- Top of the lifting deck on a driverless carrier. Machines of 3 t stand on it, and one foot of their frame may bring 11 kN anywhere.
- Datum: middle of the deck, x across, y along, mm.
- The outline follows the chassis: 1480 × 2500, corners cut by 160. Rims are welded under the edge.
- Lengthwise ribs under it, 60 wide: at x = ±100 and ±260 as far as y = ±1025, and at x = ±640 as far as y = ±775. Cross ribs, 40 wide, at y = ±795 and ±1045.
- From above, fitters must reach each lift point at (±610, ±940), to place a keeper 50 across × 90 along, and each guide at (±480, ±940), to lower in a flange 104 in diameter.
- The access covers must lie flush, on ledges reaching 15 inside their openings.
- 40 a year, indoors.

The thickness comes from one foot standing between ribs. The widest clear gap is 320 mm, from x = 290 to 610. Taken as a simple strip 320 wide, 11 kN in its middle gives 0.88 kN m and 165 MPa in 10 mm plate. At 8 mm it would be about 258 MPa, above the 235 that S235 yields at.

Four openings, 260 × 180 with 15 mm corners, lie at (±535, ±920). Inside the ledges 230 × 150 stays free, enough for flange and keeper together. They are centred between the cross ribs, which leave 210 mm, so the ledges fit there too. One opening serves both jobs at each corner.

The plate is one flat laser-cut piece. Covers of the same 10 mm can lie flush on ledges welded underneath.

CAD program (CadQuery, mm):

```python
"""Deck plate."""

import cadquery as cq

LENGTH, WIDTH, CORNER = 2500, 1480, 160
DECK_T = 10
HATCH = (260, 180)
HATCH_R = 15
HATCH_X = 535
HATCH_Y = 920


def four(x, y):
    return [(x, -y), (x, y), (-x, y), (-x, -y)]


HATCHES = four(HATCH_X, HATCH_Y)

hatches = (
    cq.Workplane("XY")
    .pushPoints(HATCHES)
    .rect(*HATCH)
    .extrude(DECK_T)
    .edges("|Z")
    .fillet(HATCH_R)
)

plate = (
    cq.Workplane("XY")
    .rect(WIDTH, LENGTH)
    .extrude(DECK_T)
    .edges("|Z")
    .chamfer(CORNER)
    .cut(hatches)
)

result = plate
```
